Cover the belt drive in the right prong of a robot's forearm. Positions are x forward, z up, in mm from the wrist's bending axis, on the prong's milled rim.

The rim's outline joins these arcs by tangents: radius 17 at (-358, 4), 30 at (-344, 17), hollow 76 at (-262, -62), 54 at (0, 0), 150 at (-248, -43) and 26 at (-349, 81). M4 threads: (-328, 101), (-230, 99), (-129, 76), (-34, 56), (48, 0), (-55, -32), (-159, -4), (-260, 20), (-344, -7), (-369, 47).

Above the rim stand a pulley at (0, 0), 11 mm high, a plug block at (-327, 36), 10 mm high, and a motor shaft at (-244, 61), 12 mm high. Nothing may stand out more than 30 mm, as the forearm enters narrow fixtures. It gets spatter and scrapes along clamps. 400 a year.

Height is what matters here: the motor shaft asks for 12 mm inside, and every millimetre outside widens the forearm. I make the cover 17 mm deep with a 4 mm wall, so 13 mm inside. That leaves 1 mm over the shaft, which is little for a cast surface, so the inside height is checked on each casting.

A curved outline over 420 mm long, with a rounded edge, is awkward in sheet, and a moulded cover would need a mould and suffer from spatter. Sand-cast A356 gives it at this volume. The sides have 2° of draft and the outer edge a 13 mm radius, so it slides off clamps.

Ten bosses carry the screws. Their heads sink into 8 mm counterbores, with seats 6 mm above the rim, and nothing stands proud. The rim is faced and the holes are cut; all else stays as cast and is painted.

CAD program (build123d, mm):

```python
"""Right fork cover.

x counts from the elbow's axis, so the wrist's bending axis is at x = 640. y is up on the robot, and z is the height above the rim.
"""

import math
from functools import cache
from typing import NamedTuple
from build123d import *

WRIST_REACH = 640  # the wrist's bending axis (J5) ahead of the elbow's
STOCK = 2.5  # on cast faces that are machined
CLEAR = {3: 3.4, 4: 4.5, 5: 5.5, 6: 6.6, 8: 9, 10: 11, 12: 13.5, 16: 18}
COUNTERBORE = {3: 6.5, 4: 8, 5: 10, 6: 11, 8: 15, 10: 18, 12: 20}
DRILL_POINT = 140


def point(axis, level, u=0, v=0):
    """A point by its level on an axis and its two other coordinates, in the order X, Y, Z."""
    return Vector(*{"X": (level, u, v), "Y": (u, level, v), "Z": (u, v, level)}[axis[-1]])


def way(side):
    return point(side, -1 if side[0] == "-" else 1)


def seat(side, level, u=0, v=0):
    """A place on a face that looks toward side, with its z out of the face and its x along u."""
    return Plane(point(side, level, u, v), point(side, 0, 1, 0), way(side)).location


def polar(radius, angle, about=(0, 0)):
    return about[0] + radius * math.cos(math.radians(angle)), about[1] + radius * math.sin(math.radians(angle))


def inset(arcs, by):
    return [(u, v, radius - by) for u, v, radius in arcs]


def flipped(arcs):
    return [(u, -v, radius) for u, v, radius in reversed(arcs)]


def sweeps(arcs):
    """For each arc of an outline: centre, radius, and the angles at which the tangents come in and leave."""
    leave = [math.degrees(math.atan2(b[1] - a[1], b[0] - a[0]) - math.acos((a[2] - b[2]) / math.dist(a[:2], b[:2]))) for a, b in zip(arcs, arcs[1:] + arcs[:1])]
    return [(arc[:2], arc[2], a, a + ((b - a) % 360 if arc[2] > 0 else -((a - b) % 360))) for arc, a, b in zip(arcs, leave[-1:] + leave, leave)]


def outline(arcs):
    """A sketch bounded by the arcs and the tangents between them; one arc alone is a circle."""
    if len(arcs) == 1:
        return Face(Wire.make_circle(arcs[0][2], Plane(arcs[0][:2])))
    bows = [[polar(radius, angle, centre) for angle in (a, (a + b) / 2, b)] for centre, radius, a, b in sweeps(arcs)]
    edges = []
    for bow, following in zip(bows, bows[1:] + bows[:1]):
        edges += [Edge.make_three_point_arc(*bow), Edge.make_line(bow[2], following[0])]
    return Face(Wire(edges))


def boss(arcs, axis, start, end, draft=0, edge=0):
    """The outline extruded along an axis from start to end, drawn in by the draft, its far edge rounded."""
    side = ("+" if end > start else "-") + axis
    sketch = outline(arcs if side in ("+X", "-Y", "+Z") else flipped(arcs))
    height = Vector(0, 0, abs(end - start))
    if draft and len(arcs) == 1:
        solid = Solid.make_cone(arcs[0][2], arcs[0][2] - height.Z * math.tan(math.radians(draft)), height.Z, Plane(sketch.center()))
    else:
        solid = Solid.extrude_taper(sketch, height, draft) if draft else Solid.extrude(sketch, height)
    if edge:
        solid = solid.fillet(edge, solid.faces().sort_by(Axis.Z)[-1].edges())
    return solid.moved(seat(side, start))


def block(x0, x1, y0, y1, z0, z1):
    return Solid.make_box(x1 - x0, y1 - y0, z1 - z0, Plane((x0, y0, z0)))


class Flat(NamedTuple):
    """A face milled to level, within u0, v0, u1, v1."""
    side: str
    level: float
    within: tuple
    stock: float = 8

    def solids(self):
        u0, v0, u1, v1 = self.within
        low, high = sorted((self.level, self.level + self.stock * sum(way(self.side))))
        a, b = point(self.side, low, u0, v0), point(self.side, high, u1, v1)
        return [block(a.X, b.X, a.Y, b.Y, a.Z, b.Z)]


def drilling(cut, spots, profile):
    """The profile (radius, height over the face) revolved at each spot."""
    sketch = Face(Wire.make_polygon([(0, 0, profile[0][1]), *((radius, 0, z) for radius, z in profile if radius), (0, 0, profile[-1][1])]))
    solid = Solid.revolve(sketch, 360, Axis.Z)
    return [solid.moved(seat(cut.side, cut.level, *spot)) for spot in spots]


def drill_tip(diameter):
    return diameter / 2 / math.tan(math.radians(DRILL_POINT / 2))


class Hole(NamedTuple):
    """Drilled holes, counterbored if head is given."""
    side: str
    level: float
    spots: list
    diameter: float
    depth: float
    head: float = 0
    sink: float = 0
    reamed: bool = False

    def solids(self):
        radius = self.diameter / 2
        mouth = [(self.head / 2, 0), (self.head / 2, -self.sink), (radius, -self.sink)] if self.head else [(radius, 0)]
        return drilling(self, self.spots, [*mouth, (radius, -self.depth), (0, -self.depth - drill_tip(self.diameter))])


def machine(cuts):
    """Takes the features off the part that is being built."""
    for cut in cuts:
        add(cut.solids(), mode=Mode.SUBTRACT, clean=False)


def cast_piece(shell, room, cuts):
    with BuildPart() as piece:
        add(shell)
        add(room, mode=Mode.SUBTRACT)
        machine(cuts)
    return piece.part


COVER_WALL = 4


def cap(arcs, start, depth, draft, edge, crown):
    """A drafted body with its far face flat or crowned, and the rim of that face rounded."""
    if not crown:
        return boss(arcs, "Z", start, depth, draft, edge)
    height, radius = crown
    body = (boss(arcs, "Z", start, depth + 5, draft) & boss([(height, depth - radius, radius)], "X", -50, 400)).solid()
    return body.fillet(edge, body.faces().sort_by(Axis.Z)[-1].edges())


def cover_casting(arcs, depth, edge, screws, draft=2, boss_radius=6, crown=None):
    """A cover's body with stock on its rim, and its hollow."""
    with BuildPart() as body:
        add(cap(arcs, 0, depth, draft, edge, crown))
        add(boss(arcs, "Z", 0, -STOCK))
    with BuildPart() as hollow:
        add(cap(inset(arcs, COVER_WALL - STOCK * math.tan(math.radians(draft))), -STOCK, depth - COVER_WALL, draft, edge - COVER_WALL, crown))
        add([boss([(u, v, boss_radius + 0.035 * depth)], "Z", depth, -STOCK, 2) for u, v in screws], mode=Mode.SUBTRACT)
    return body.part, hollow.part


def cover_cuts(screws, depth, seat_height):
    return [Flat("-Z", 0, (-800, -400, 800, 400), 4), Hole("+Z", depth, screws, CLEAR[4], depth, COUNTERBORE[4], depth - seat_height)]


FORK_ROOT = 265
J5_AXIS = (WRIST_REACH, 0)
FORK_COVER_DEPTH = 17
TIP = (*J5_AXIS, 54)
FORK_BACK = [(392, -43, 150), (FORK_ROOT + 26, 81, 26)]  # the outline's two upper arcs
FORK_COVER = [(FORK_ROOT + 17, 4, 17), (296, 17, 30), (378, -62, -76), TIP, *FORK_BACK]
FORK_COVER_SCREWS = [(312, 101), (410, 99), (511, 76), (606, 56), (688, 0), (585, -32), (481, -4), (380, 20), (296, -7), (271, 47)]
FORK_COVER_SEAT = 6


def fork_cover_screws(hand):
    return [(u, hand * v) for u, v in FORK_COVER_SCREWS]


def fork_cover_casting(hand):
    """hand: 1 for the right prong, -1 for the left."""
    right = cover_casting(FORK_COVER, FORK_COVER_DEPTH, 13, FORK_COVER_SCREWS, boss_radius=5.5)
    return right if hand > 0 else [part.mirror(Plane.XZ) for part in right]


def fork_cover_cuts(hand):
    return cover_cuts(fork_cover_screws(hand), FORK_COVER_DEPTH, FORK_COVER_SEAT)


@cache
def make_right_fork_cover():
    return cast_piece(*fork_cover_casting(1), fork_cover_cuts(1))


result = make_right_fork_cover()
```
